This is the rear half of a serving robot's skirt, through which technicians reach battery and electrics. Datum: the floor under the neck's axis.

- Seam with the front half on the upright plane through the axis. Half widths: 290 mm at 28 up, 232 at 345, 189 at 520, 121 at 820, 103 from 884 to 909.
- The torso slips over the top, with an inside 106 mm to each side and 101 behind.
- The battery, 260 wide and 165 high, slides out rearward with its underside 99 up. Electrics above it reach to about 530.
- A screwed cover closes the opening, with M5 screws 168 mm either side at 130 up, 141 at 330 and 114 at 530.
- Also: a 16 mm charging socket (208 to the left, 140 up), a 19 mm button (centre, 780) and two M22 distance sensors (55 either side, 640), looking slightly down.

Wiped daily, 300 a year.

The battery sets the opening. It runs from 97 to 560 mm up, 316 mm wide at the foot and 190 at the top, because the skirt narrows too. At the level of the battery's top, 264 mm, it is still about 270 wide, so the 260 mm case passes with 5 mm on each side. Corners of 30 mm radius keep cracks from starting there.

The shell is vacuum-formed ABS with a 4 mm wall. It narrows from its seam edge, so it leaves the tool rearward. The opening is routed and the holes are drilled in a jig, square to the curved wall; only the sensors' holes are slanted, to aim them down.

Threads in ABS would wear out under a cover that is opened often. The six cover screws therefore get 7 mm holes for steel rivet nuts. Below the opening a band 69 mm high remains and ties both sides together.

CAD program (build123d, mm):

```python
"""Skirt back."""

import math
from bisect import bisect
from functools import cache
from itertools import accumulate
from build123d import *

SIDES = (1, -1)  # the robot's left, then its right
FRONT, BACK = -1, 1
SKIRT_WALL = 4
WALL = 3
BOND, SEAM = 0.1, 0.08  # left for the adhesive: under a lap, and on each edge of a seam
DRAFT_LEAD = 0.6  # each half is widest this far beyond its parting
RING_POINTS = 48
HEM_Z = 28
SPIGOT_Z = 909
SKIRT_FRONT = [(8, 292, 249, 4.5, 0), (100, 285, 250, 4.5, 0), (190, 268, 241, 4.4, 0), (345, 232, 206, 4, 0), (520, 189, 162, 3.6, 0), (690, 150, 120, 3.2, 0), (820, 121, 88, 3, 0),
               (858, 111, 77, 3, 0), (884, 103, 68, 3, 0), (930, 103, 68, 3, 0)]
SKIRT_BACK = [(8, 292, 299, 3.2, 0), (100, 285, 292, 3.2, 0), (190, 268, 275, 3.2, 0), (345, 232, 243, 3.2, 0), (520, 189, 206, 3.1, 0), (690, 150, 167, 3, 0), (820, 121, 127, 3, 0),
              (858, 111, 110, 3, 0), (884, 103, 98, 3, 0), (930, 103, 98, 3, 0)]
SONAR_HOLE = 22.5
SONARS = [(FRONT, 0, 470), (BACK, 55, 640), (BACK, -55, 640)]  # side, x and z
WEDGE_ANGLE = 22
RELEASE_Z = 780
BUTTON_HOLE = 19.2
CHARGE_X, CHARGE_Z, CHARGE_HOLE = 208, 140, 16.2  # GX16 socket
HATCH_Z = (97, 560)
HATCH_HALF = (158, 95)
HATCH_CORNER = 30
HATCH_SCREWS = [(s * x, z) for x, z in ((168, 130), (141, 330), (114, 530)) for s in SIDES]
NUT_HOLE = 7
HATCH_NUT_H = 3
HATCH_LIFT = HATCH_NUT_H + BOND  # it stands on the nuts' spacer heads
HATCH_RIM = WALL + 0.25  # its greatest thickness under the screws, as formed


def even(rows, count, step):
    """Rows at even steps, on curves that pass through the given ones and never overshoot them."""
    steps = [step(a, b) for a, b in zip(rows, rows[1:])]
    rates = [[(v - u) / h for u, v in zip(a, b)] for a, b, h in zip(rows, rows[1:], steps)]
    slopes = [rates[0], *([2 * p * q / (p + q) if p * q > 0 else 0 for p, q in zip(a, b)] for a, b in zip(rates, rates[1:])), rates[-1]]
    out = []
    for i in range(count):
        s, k = i * sum(steps) / (count - 1), 0
        while k < len(steps) - 1 and s > steps[k]:
            s, k = s - steps[k], k + 1
        t, h = s / steps[k], steps[k]
        out.append([(1 + 2 * t) * (1 - t) ** 2 * a + t * (1 - t) ** 2 * h * p + t * t * (3 - 2 * t) * b + t * t * (t - 1) * h * q
                    for a, b, p, q in zip(rows[k], rows[k + 1], slopes[k], slopes[k + 1])])
    return out


def ring(centre, across, deep, full=2, pinch=0):
    """Evenly spread points round a section with the half axes across and deep, starting on the side away from deep."""
    fine = [(t := math.sin(k * math.pi / 400), math.sqrt((1 - t ** full) * (1 - pinch * t * t))) for k in range(201)]
    run = [0, *accumulate(math.dist(a, b) for a, b in zip(fine, fine[1:]))]
    quarter = []
    for k in range(RING_POINTS // 4):
        s = run[-1] * k / (RING_POINTS // 4)
        i = bisect(run, s) - 1
        quarter.append([u + (v - u) * (s - run[i]) / (run[i + 1] - run[i]) for u, v in zip(fine[i], fine[i + 1])])
    half = [*((u, -v) for u, v in quarter), (1, 0), *quarter[:0:-1]]
    return [centre + across * (u * way) + deep * (v * way) for way in (1, -1) for u, v in half]


def skin(rings, inset):
    """The solid lofted through the rings, or the one that lies inset inside it all over. It is true to a little past the parting."""
    middle, moved = [sum(r, Vector()) / RING_POINTS for r in rings], []
    for i, points in enumerate(rings):
        before, after = rings[max(i - 1, 0)], rings[min(i + 1, len(rings) - 1)]
        normals = [(points[(k + 1) % RING_POINTS] - points[k - 1]).cross(after[k] - before[k]).normalized() for k in range(RING_POINTS)]
        outward = math.copysign(1, sum(n.dot(p - middle[i]) for n, p in zip(normals, points)))
        moved.append([p - n * (inset * outward) for p, n in zip(points, normals)])
    for i in (0, -1):  # flat ends
        axis = (rings[i][0] - middle[i]).cross(rings[i][RING_POINTS // 4] - middle[i]).normalized()
        level = sum(p.dot(axis) for p in moved[i]) / RING_POINTS
        moved[i] = [p + axis * (level - p.dot(axis)) for p in moved[i]]
    first, last = RING_POINTS // 4 - 3, RING_POINTS * 3 // 4 + 3
    return Solid.make_loft([Wire([Edge.make_spline(r[first:last + 1], parameters=list(range(last - first + 1))), Edge.make_line(r[last], r[0]), Edge.make_line(r[0], r[first])]) for r in moved])


def upright(rows, side, count, inset):
    rows = even(rows, count, lambda a, b: math.dist(a[:3], b[:3]))
    return skin([ring(Vector(0, -side * DRAFT_LEAD, z), Vector(half, 0, 0), Vector(0, side * deep, 0), full, pinch) for z, half, deep, full, pinch in rows], inset)


@cache
def skirt_body(side, inset=0):
    return upright(SKIRT_BACK if side == BACK else SKIRT_FRONT, side, 46, inset)


def block(x0, x1, y0, y1, z0, z1):
    """A box between its limits."""
    return Solid.make_box(abs(x1 - x0), abs(y1 - y0), abs(z1 - z0), Plane((min(x0, x1), min(y0, y1), min(z0, z1))))


def wall(outer, inner, trim):
    """The wall between two bodies, as far as it lies within trim."""
    return outer.intersect(trim).solids()[0].cut(inner)


def seat(body, side, x, z):
    """The place on the front or back of a body at x and z; its z axis points out of the surface."""
    point, normal = max(body.find_intersection_points(Axis((x, 0, z), (0, side, 0))), key=lambda hit: side * hit[0].Y)
    return Plane(point, x_dir=Vector(0, 0, 1).cross(normal), z_dir=normal).location


def pierce(places, diameter, depth=12):
    """Holes through a shell, each along its place's z axis."""
    with Locations(*places):
        Cylinder(diameter / 2, 2 * depth, mode=Mode.SUBTRACT)


def skirt_seat(side, x, z, inset=0):
    return seat(skirt_body(side), side, x, z) * Pos(0, 0, -inset)


def sonar_seat(side, x, z):
    return skirt_seat(side, x, z) * Rot(WEDGE_ANGLE, 0, 0)


def sonar_seats(side):
    return [sonar_seat(*sonar) for sonar in SONARS if sonar[0] == side]


def hatch_screws():
    return [skirt_seat(BACK, x, z, -HATCH_RIM - HATCH_LIFT) for x, z in HATCH_SCREWS]


def hatch_outline(foot, top, lap=0):
    """The opening in the skirt between two levels; with lap, the cover over it."""
    with BuildSketch(mode=Mode.PRIVATE) as outline:
        Polygon((-HATCH_HALF[0], foot), (HATCH_HALF[0], foot), (HATCH_HALF[1], top), (-HATCH_HALF[1], top), align=None)
        fillet(outline.vertices(), HATCH_CORNER)
        if lap:
            offset(amount=lap)
    return outline.sketch


def prism(outline, side):
    """An outline in x and z, drawn out from the parting to the front or the back."""
    return Solid.extrude(Plane.XZ * outline.face(), (0, side * 400, 0))


with BuildPart() as skirt:
    add(wall(skirt_body(BACK), skirt_body(BACK, SKIRT_WALL), block(-400, 400, SEAM, 400, HEM_Z, SPIGOT_Z)))
    add(prism(hatch_outline(*HATCH_Z), BACK), mode=Mode.SUBTRACT)
    pierce(hatch_screws(), NUT_HOLE)
    pierce(sonar_seats(BACK), SONAR_HOLE)
    pierce([skirt_seat(BACK, CHARGE_X, CHARGE_Z)], CHARGE_HOLE)
    pierce([skirt_seat(BACK, 0, RELEASE_Z)], BUTTON_HOLE)

result = skirt.part
```
